Behind a servo motor, this part holds an encoder's lamp and circuit board in line with a turning glass disc, and it must turn 5° each way at assembly to match the signals to the magnets. From the motor's rear face (z = 0) it meets a 17 mm centring hole 3 mm deep, two M3 holes at 21 mm radius at 120° and 300°, an 8 mm shaft, a 16 mm hub from z = 3, a 34 mm disc from z = 8, and a 48 mm board with its underside at z = 12 and holes at 21 mm radius at 90°, 210° and 330°; 9 mm notches in its edge at 120° and 300° let a driver down to the M3 screws. The lamp, 4.5 mm high with a 5.5 mm flange and leads beneath, shines rearward at 14 mm radius at 180°. Everything lies in a warm, dry room 51 mm across, and 2,000 are needed a year.

One moulding can hold lamp and board to each other, which is what the signal depends on. Glass-filled PBT keeps its shape in the motor's warmth and insulates the lamp's leads.

The base is a 49 mm plate, 2.5 mm thick, which stays 0.5 mm under the hub. A 16.9 mm spigot centres it in the motor's hole and lets it turn. Two curved slots, 3.4 mm wide, allow the 5° each way before their M3 screws clamp it.

Three posts rise to 12 mm for the board. At 21 mm radius they pass the disc's rim by 1.4 mm. Their upper 6 mm has 1.85 mm holes for 2.2 mm tapping screws, and they are cored from below so that they don't sink. A round socket, up to z = 6, locates the lamp by its flange; the lamp's top is then at 7 mm, 1 mm short of the disc. A slot beneath it lets the leads out.

The part in CadQuery (millimetres):

```python
"""Encoder carrier."""

import math
import cadquery as cq

EDGE = 0.3
CLEARANCE = {3: 3.4, 4: 4.5, 5: 5.5}
REAR_HOLE_D = 17
POST_R = 21
CARRIER_ANGLES = (120, 300)
CARRIER_D = 49
CARRIER_T = 2.5
CARRIER_ID = 13.5
CARRIER_SPIGOT_L = 2
PHASING = 5  # degrees each way that the carrier turns in its slots, to match the encoder's signals to the magnets
POST_D, POST_H, POST_ANGLES, POST_HOLE_D, POST_HOLE_L, POST_CORE_D = 5.4, 12, (90, 210, 330), 1.85, 6, 2.6
LAMP_FLANGE_D = 5.5
TRACK_R, LAMP_BOSS_H, LAMP_WALL, LAMP_SLOT_W, LAMP_SLOT_X = 14, 6, 1.2, 3.6, (-22.4, -12.2)


def polar(radius, angle):
    return radius * math.cos(math.radians(angle)), radius * math.sin(math.radians(angle))


spigot = REAR_HOLE_D - 0.1
carrier = (
    cq.Workplane("XZ")
    .polyline([
        (CARRIER_ID / 2, -CARRIER_SPIGOT_L),
        (spigot / 2 - EDGE, -CARRIER_SPIGOT_L),
        (spigot / 2, -CARRIER_SPIGOT_L + EDGE),
        (spigot / 2, 0),
        (CARRIER_D / 2, 0),
        ((CARRIER_D - 0.1) / 2, CARRIER_T),
        ((CARRIER_ID + 0.2) / 2, CARRIER_T),
    ])
    .close()
    .revolve(360, (0, 0, 0), (0, 1, 0))
)

posts = [polar(POST_R, angle) for angle in POST_ANGLES]
carrier = carrier.union(cq.Workplane("XY").pushPoints(posts).circle(POST_D / 2).extrude(POST_H, taper=1))
for x, y in posts:
    carrier = carrier.cut(
        cq.Workplane(obj=cq.Solid.makeCone(POST_CORE_D / 2, (POST_CORE_D - 0.2) / 2, POST_H - POST_HOLE_L, cq.Vector(x, y, 0)))
    )
carrier = carrier.cut(cq.Workplane("XY").pushPoints(posts).circle(POST_HOLE_D / 2).extrude(POST_H + 1))

inner, outer = POST_R - CLEARANCE[3] / 2, POST_R + CLEARANCE[3] / 2
cap = math.degrees(CLEARANCE[3] / 2 / POST_R)
for angle in CARRIER_ANGLES:
    start, end = angle - PHASING, angle + PHASING
    # the middle of each round end lies square to the radius through its centre
    (sx, sy), (ex, ey) = polar(POST_R, start), polar(POST_R, end)
    (bx, by), (fx, fy) = polar(CLEARANCE[3] / 2, start - 90), polar(CLEARANCE[3] / 2, end + 90)
    slot = (
        cq.Workplane("XY")
        .moveTo(*polar(outer, start))
        .threePointArc(polar(outer, angle), polar(outer, end))
        .threePointArc((ex + fx, ey + fy), polar(inner, end))
        .threePointArc(polar(inner, angle), polar(inner, start))
        .threePointArc((sx + bx, sy + by), polar(outer, start))
        .close()
        .extrude(CARRIER_T, taper=-1)
    )
    carrier = carrier.cut(slot)

# the lamp's socket
height, bore = LAMP_BOSS_H - CARRIER_T, LAMP_FLANGE_D + 0.2
lamp = cq.Vector(-TRACK_R, 0, CARRIER_T)
carrier = carrier.union(
    cq.Workplane(obj=cq.Solid.makeCone(bore / 2 + LAMP_WALL, bore / 2 + LAMP_WALL - 0.06, height, lamp))
).cut(
    cq.Workplane(obj=cq.Solid.makeCone(bore / 2, bore / 2 + 0.06, height, lamp))
)

# open under the lamp, for its tab, leads and wires
lamp_slot = cq.Sketch().rect(LAMP_SLOT_X[1] - LAMP_SLOT_X[0], LAMP_SLOT_W).vertices().fillet(0.8)
carrier = carrier.cut(
    cq.Workplane("XY", origin=(sum(LAMP_SLOT_X) / 2, 0, 0))
    .placeSketch(lamp_slot)
    .extrude(LAMP_BOSS_H, taper=-1)
)

result = carrier
```
